- Passes 30 A between a round pin and the tube around it, in a solar connector that lasts 25 years at up to 85 °C.
- Tube: 4.6 bore, 9.2 long in mm, measured from a rear step that narrows to 4.0. At 9.2 a rim narrows the front to 4.16. The spring must stay between them and go in before the rim is closed.
- Pin: 4.0 diameter, end rounded 0.8. It enters from the front, and its full diameter reaches about 3.9 from the step, or 4.9 with all play taken up.
- The spring must touch the pin well ahead of that, along several parallel paths, and let it slide in easily by hand.
- Number needed: 1,000,000 a year.

Eight separate strips share the current, so one poor spot does not carry it all. I stamp them from mill-hardened beryllium copper, which conducts well and holds its spring force when warm, then roll and silver plate the band.

The strip is 0.15 mm thick. A ring 1.6 mm long, with an open seam, carries eight strips, each 1.2 mm wide. They lean in to a waist of 3.75 mm, then flare out so that their tips bear on the tube. The pin spreads each by about 0.12 mm, for an estimated 2 N per strip, to be tested.

The waist lies 7.6 mm from the ring's end. The pin's full diameter therefore runs 3.7 mm past it, or 2.7 mm with all play taken up. Overall length is 9.1 mm, which leaves 0.1 mm in the tube.

Together the strips have 8 x 1.2 x 0.15 = 1.4 mm². At 30 A that is 21 A/mm², acceptable only because the path is a few millimetres long.

The part in build123d (millimetres):

```python
"""Contact spring."""

from math import radians, tan
from build123d import *

LANDS, KINK_R = 8, 1.2
SPRING_T = 0.15
SPRING_R = 2.05
SPRING_LAND = 1.2
SPRING_RING = 1.6
SPRING_LEAF = [(0, SPRING_RING), (0, 2), (-0.18, 7.6), (0.02, 9.1)]
SPRING_STRIPS = [(SPRING_LEAF, range(LANDS))]


def leaf(path, thickness, width):
    """A strip whose middle line runs through path in XZ."""
    with BuildPart() as strip:
        with BuildLine(Plane.XZ):
            FilletPolyline(*path, radius=KINK_R) if len(path) > 2 else Line(*path)
        with BuildSketch(Plane.XY.offset(path[0][1])):
            Rectangle(thickness, width)
        sweep()
    return strip.part


thickness = SPRING_T
inside = SPRING_R
land = SPRING_LAND
length = SPRING_RING
strips = SPRING_STRIPS

angle = 360 / LANDS
centre, reach = Vector(land / 2 / tan(radians(angle / 2)), -land / 2), Vector(inside, 0)  # of the open corner
with BuildPart() as ring:
    with BuildSketch() as section:
        RegularPolygon(inside + thickness, LANDS, major_radius=False, rotation=angle / 2)
        fillet(section.vertices(), inside + thickness - centre.X)
        offset(amount=-thickness, mode=Mode.SUBTRACT)
        Polygon(centre, centre + reach.rotate(Axis.Z, -angle), centre + reach, align=None, mode=Mode.SUBTRACT)
    extrude(amount=length)
    for path, lands in strips:
        with Locations([Rot(0, 0, n * angle) * Pos(inside + thickness / 2, 0) for n in lands]):
            add(leaf(path, thickness, land))

result = ring.part
```
